We need the posts that hold a gantry carriage's travel drive above its steel deck: two per machine, 20 a year.

Take the pinion's upright axis as datum, x along the rack and y away from it. The posts stand at x = ±105. The drive plate lies on top of them, its underside 177.4 mm above the deck. It is held to each post by two M10 screws at y = 12 and 50, which reach 12 mm below the plate. A small tab for the mesh-adjusting screw bolts to each post's rear face, at y = 75, by one M8 screw 38 mm below the plate.

The deck ends at y = -8. Keep out of the space within 60 mm of x = 0, where the pinions turn.

The pinion pushes along the rack with up to 3.7 kN, either way. The hall is dry, with some oil mist.

The drive's push runs along x, so each post bends across its thin side. Sharing 3.7 kN, a post takes 1.85 kN. Counted as a plain cantilever 177.4 mm high, that is 328 N·m at the deck. A 76.2 x 25.4 mm flat has a section modulus of 8,190 mm³ that way, so the stress is 40 N/mm² and the top gives about 0.16 mm along the rack.

S235 flat bar of that size needs only sawing to length, and it welds straight to the deck. Its width runs from y = -1.2 to 75. That puts the rear face where the tab sits and leaves 6.8 mm of deck in front for the weld.

The two M10 holes in the top are threaded 18 mm deep, for 12 mm of screw. The M8 hole in the rear face has 18 mm of thread too. All are blind, and stay masked when the welded carriage is painted.

CAD program (build123d, mm):

```python
"""Travel lug, drawn upside down: z = 0 is its top, under the drive plate, and z runs down to the deck.

x = 0 is the middle of the post; y is measured from the pinion's axis, away from the rack.
"""

from collections import namedtuple
from build123d import *

FRONT = (0, -1, 0)
UP = (0, 0, 1)
ON = (Align.CENTER, Align.CENTER, Align.MIN)
Section = namedtuple("Section", "w h wall", defaults=[0])
SHIM = 1.52
T8 = 7.94
T10 = 9.53
T13 = 12.7
T16 = 15.88
T19 = 19.05
THREAD_PITCH = {4: 0.7, 5: 0.8, 6: 1, 8: 1.25, 10: 1.5, 12: 1.75, 16: 2, 20: 2.5}
TAP_DRILL = {4: 3.3, 5: 4.2, 6: 5, 8: 6.8, 10: 8.5, 12: 10.2, 16: 14}
SEAT_STOCK, FACED = 0.5, 1.5  # what is ground off a flat and milled off a plate after welding
PORTAL_TOP = 2640
RUNWAY = Section(152.4, 215.9, T8)
RUNWAY_Z = PORTAL_TOP + T19 + SHIM + T10
RUNWAY_TOP = RUNWAY_Z + RUNWAY.h
BLOCK_H = 42
RACK = 29
PINION_HUB = 14
PINION_FACE = 32
SHOULDER_Z = 17
MESH_Z = SHOULDER_Z + PINION_HUB + PINION_FACE / 2
LUG_SCREWS = (12, 50)
LUG_BACK = 75
TAB_SCREW = 38
TRAVEL_LUG = Section(25.4, 76.2)
LEDGE_TOP = 2710
DECK_Z = LEDGE_TOP + BLOCK_H - FACED
DECK_TOP = DECK_Z + T16
TRAVEL_SEAT = Section(25.4, T13 - SEAT_STOCK)
TRAVEL_PINION = (280, 260, RUNWAY_TOP + TRAVEL_SEAT.h + RACK / 2)
TRAVEL_LUG_L = TRAVEL_PINION[2] + MESH_Z - T16 - DECK_TOP


def drill(spots, way, d, depth):
    with Locations(*[Plane(spot, z_dir=way).location for spot in spots]):
        Cylinder(d / 2, depth, align=ON, mode=Mode.SUBTRACT)


def tap_blind(spots, way, d, depth):
    drill(spots, way, d, depth)
    drill(spots, way, TAP_DRILL[d], depth + 3 * THREAD_PITCH[d])


size = TRAVEL_LUG
length = TRAVEL_LUG_L

with BuildPart() as part:
    with Locations((0, LUG_BACK, 0)):
        Box(size.w, size.h, length, align=(Align.CENTER, Align.MAX, Align.MIN))
    tap_blind([(0, y, 0) for y in LUG_SCREWS], UP, 10, 18)
    tap_blind([(0, LUG_BACK, TAB_SCREW)], FRONT, 8, 18)

result = part.part
```
